The housing round the head of our twelve-channel pipette slides down 6 mm to push the tips off. This part is its middle: it joins an upper and a lower cap and passes the push between them.

The caps bear on its two ends, 58 mm apart. Both are 114 × 20 mm with fully round ends, and the outside should run flush with them. At each round end a lug on the cap reaches 5.7 mm inside, following a 111.4 × 17.4 mm outline. Each lug has an M2 thread on the long centre line, 3 mm from the cap's bearing face, for a countersunk screw with a 3.8 mm head.

Inside stands a fixed frame, 110 × 16 mm with round ends, which the housing must pass without touching. The push reaches 60 N. Users wipe the surface with 70% ethanol and autoclave it at 121 °C. We build 3,000 pipettes a year, one sleeve in each, and tooling has to pay back within three years.

A constant section 58 mm long suits an extrusion: 3,000 sleeves are only 174 m of profile a year, and the die is simple. A moulded shell this deep would need a large tool and draft. Even 0.5° takes 0.5 mm a side, most of the 0.8 mm between sleeve and frame.

The wall is 1.2 mm all round, which lets the profile flow evenly. It leaves 111.6 × 17.6 mm inside, nominally 0.1 mm clear of the lugs. But extruders commonly hold a length like this only to about ±0.6 mm, so the inside may come out at 111.0 mm, 0.4 mm too short for the lugs, and the outside may stand up to 0.3 mm proud of the caps or behind them at each end. The caps' designer is therefore asked to have the moulds cut for the shortest sleeve first, 113.4 mm outside and 110.8 mm over the lugs. Before they are finished, the first extruded lengths must be measured; the moulds are then opened until the caps' outside matches and the lugs' outline is 0.2 mm shorter than the inside. Removing steel only makes the caps larger, so this works for any sleeve within the tolerance, and the sleeve keeps its nominal size. Each later batch must be tried with a cap. The wall also has to hold the screw heads: a 90° countersink from 3.8 to 2.2 mm is 0.8 mm deep, so 0.4 mm of straight hole remains.

Strength is no issue. The section is about 296 mm², and 60 N gives 0.2 MPa. The push passes through the sawn ends into the caps, so the four screws only hold the housing together.

Aluminium 6063 extrudes well into thin walls. The lengths are sawn, drilled at both round ends and anodised against wiping and steam.

CAD program (build123d, mm):

```python
"""Sleeve."""

from build123d import *

SLEEVE_L = 114
SLEEVE_W = 20
SLEEVE_WALL = 1.2
SLEEVE_H = 58
SCREW_IN = 3
SCREW_HEAD = 3.8
SCREW_D = 2


def end_planes(*heights):
    """Planes on the two round ends of the sleeve, looking outward."""
    return [Plane((side * SLEEVE_L / 2, 0, z), z_dir=(side, 0, 0)) for z in heights for side in (-1, 1)]


with BuildPart() as sleeve:
    with BuildSketch():
        SlotOverall(SLEEVE_L, SLEEVE_W)
        offset(amount=-SLEEVE_WALL, mode=Mode.SUBTRACT)
    extrude(amount=SLEEVE_H)
    with Locations(*end_planes(SCREW_IN, SLEEVE_H - SCREW_IN)):
        CounterSinkHole((SCREW_D + 0.2) / 2, SCREW_HEAD / 2, 3, 90)

result = sleeve.part
```
